A welding positioner stands on four legs of 50 mm square tube, and each leg needs a foot that spreads its load on concrete and takes one M14 floor anchor. The leg presses down with up to 3.3 kN and, when the tilt drive jerks, pulls up with 2 kN. Feet may stand out no more than 15 mm beyond the legs' outer faces, where people walk, but have free room inward under the stand; 800 are needed a year.

The anchor has to sit beside the leg, and people walk outside, so it goes inward. I cut a 120 × 70 mm plate from 8 mm S235. It stands out only 10 mm past the leg on three sides, enough for a fillet weld, and 60 mm on the fourth.

The 16 mm anchor hole is 33 mm from the leg's face, which leaves room for a washer and a socket spanner. That distance is also the lever when the leg pulls up: 2 kN × 33 mm = 66 N m, on a section 70 wide and 8 thick, makes about 88 MPa. The plate stays well inside the steel's yield.

Under full load the concrete sees about 0.4 MPa on average. The leg stands 25 mm off the plate's middle, so if the frame does not hold it upright, the plate bears on only 105 mm of its length and the pressure rises to about 0.9 MPa at the outer edge. Concrete bears many times that. Corners are rounded to 8 mm. The plate is flat with one hole, so laser cutting finishes its shape.

The part in CadQuery (millimetres):

```python
"""Stand pad, from its underside up. The leg's axis is at the origin, and +x runs inward under the stand."""

import cadquery as cq

STAND_PAD_X, STAND_PAD_Y, STAND_PAD_R = (-35, 85), (-35, 35), 8
STAND_PAD_T, ANCHOR_AT, ANCHOR_D = 8, (58, 0), 16  # for M14 floor anchors

result = (
    cq.Workplane("XY")
    .center(sum(STAND_PAD_X) / 2, sum(STAND_PAD_Y) / 2)
    .rect(STAND_PAD_X[1] - STAND_PAD_X[0], STAND_PAD_Y[1] - STAND_PAD_Y[0])
    .extrude(STAND_PAD_T)
    .edges("|Z")
    .fillet(STAND_PAD_R)
    .cut(cq.Workplane("XY").moveTo(*ANCHOR_AT).circle(ANCHOR_D / 2).extrude(STAND_PAD_T))
)
```
